Between an air cylinder and the body that holds a gripper's jaws, one piece must guide the rod, keep dirt off it and line the two up. Datum: centre of the lower face, z up.

- Rod: 12 mm, stroke 28 mm.
- Bronze bush, 16.05 mm outside and 12 long, pressed in from below; a plate covers its lower end.
- Bought wiper in an 18 mm case, 3.5 mm high, pressed in from above with its lip outwards.
- 4 mm pins at (20, 30) and (-20, -30): the cylinder's stand 4.5 mm up into this part, the body's hang 6 mm down into it.
- Neighbours' section: 82.5 x 76 mm, corners 8 mm. Four upright grooves in the cylinder's front and rear faces, at x ±25.5, 1 mm in radius and 0.5 mm deep, run on over this part and end at the body.
- Four M6 screws pass at x ±32, y ±29.
- Height at most 20 mm.
- Oil and metal dust on the upper side; 500 a year.

Alignment matters most here, because an error between cylinder and body would press the rod against its bush. The part is milled from 6061-T6 plate, with the bush seat and the pin holes cut in one set-up so that they stay true to each other.

Each pin hole is a single 4.05 mm bore right through. The pins from below and above share it and can't be offset by a second set-up. They take up 4.5 + 6 = 10.5 mm of its length, so they never meet.

The height is the sum of what it carries: 12 mm of bush, a 2 mm web and 3.5 mm of wiper case, 17.5 mm in all. The web gives both pressed parts a shoulder and has a 12.5 mm hole, so that only the bush guides the rod. The seats are 16 H7 and 18 H8.

CAD program (build123d, mm):

```python
"""Spacer. Carries the rod's bush and wiper, and sets the body to the cylinder by two dowels in each face."""

from build123d import *

WIDTH, DEPTH, CORNER_R = 82.5, 76, 8
SPACER_T = 17.5
GROOVE_X, GROOVE_R, GROOVE_DEEP = 25.5, 1, 0.5
EDGE, LEAD = 0.3, 0.4  # broken outer edges, lead-in at holes
TIE_PITCH = (64, 58)
TIE_CLEAR = 6.6
DOWEL_SLIP = 4.05
STACK_DOWELS = [(20, 30), (-20, -30)]
ROD_CLEAR = 12.5
WIPER_D = 18
WIPER_SEAT = 3.5
ROD_BUSH_SEAT = 16
ROD_BUSH_L = 12
ABOVE = (Align.CENTER, Align.CENTER, Align.MIN)
DOWN = (180, 0, 0)


def half_section(points):
    """The half section of a round piece: (radius, z) points about the z axis."""
    with BuildSketch(Plane.XZ) as section:
        Polygon(*points, align=None)
    return section.sketch


def seat(d, depth, mouth=LEAD, far=0.0):
    """A flat-bottomed seat down from the origin; with far, a through hole with a lead-in at both ends."""
    r = d / 2
    end = [(r, far - depth), (r + far, -depth)] if far else [(r, -depth)]
    with BuildPart() as hole:
        revolve(half_section([(0, 0), (r + mouth, 0), (r, -mouth), *end, (0, -depth)]), Axis.Z)
    return hole.part


def groove_places():
    return [(sx * GROOVE_X, sy * (DEPTH / 2 + GROOVE_R - GROOVE_DEEP)) for sx in (-1, 1) for sy in (-1, 1)]


def stack_block(height):
    """A length of the stack's section with broken edges, its four grooves and the stack screws' holes."""
    with BuildPart() as block:
        with BuildSketch():
            RectangleRounded(WIDTH, DEPTH, CORNER_R)
        extrude(amount=height)
        chamfer(block.edges().filter_by(Plane.XY), EDGE)
        with Locations(*groove_places()):
            Cylinder(GROOVE_R, height, align=ABOVE, mode=Mode.SUBTRACT)
        with GridLocations(*TIE_PITCH, 2, 2):
            Cylinder(TIE_CLEAR / 2, height, align=ABOVE, mode=Mode.SUBTRACT)
    return block.part


with BuildPart() as spacer:
    add(stack_block(SPACER_T))
    Hole(ROD_CLEAR / 2)
    with Locations(Location((0, 0, 0), DOWN)):
        add(seat(ROD_BUSH_SEAT, ROD_BUSH_L), mode=Mode.SUBTRACT)
    with Locations((0, 0, SPACER_T)):
        add(seat(WIPER_D, WIPER_SEAT), mode=Mode.SUBTRACT)
    with Locations(*[(x, y, SPACER_T) for x, y in STACK_DOWELS]):
        add(seat(DOWEL_SLIP, SPACER_T, EDGE, EDGE), mode=Mode.SUBTRACT)

result = spacer.part
```
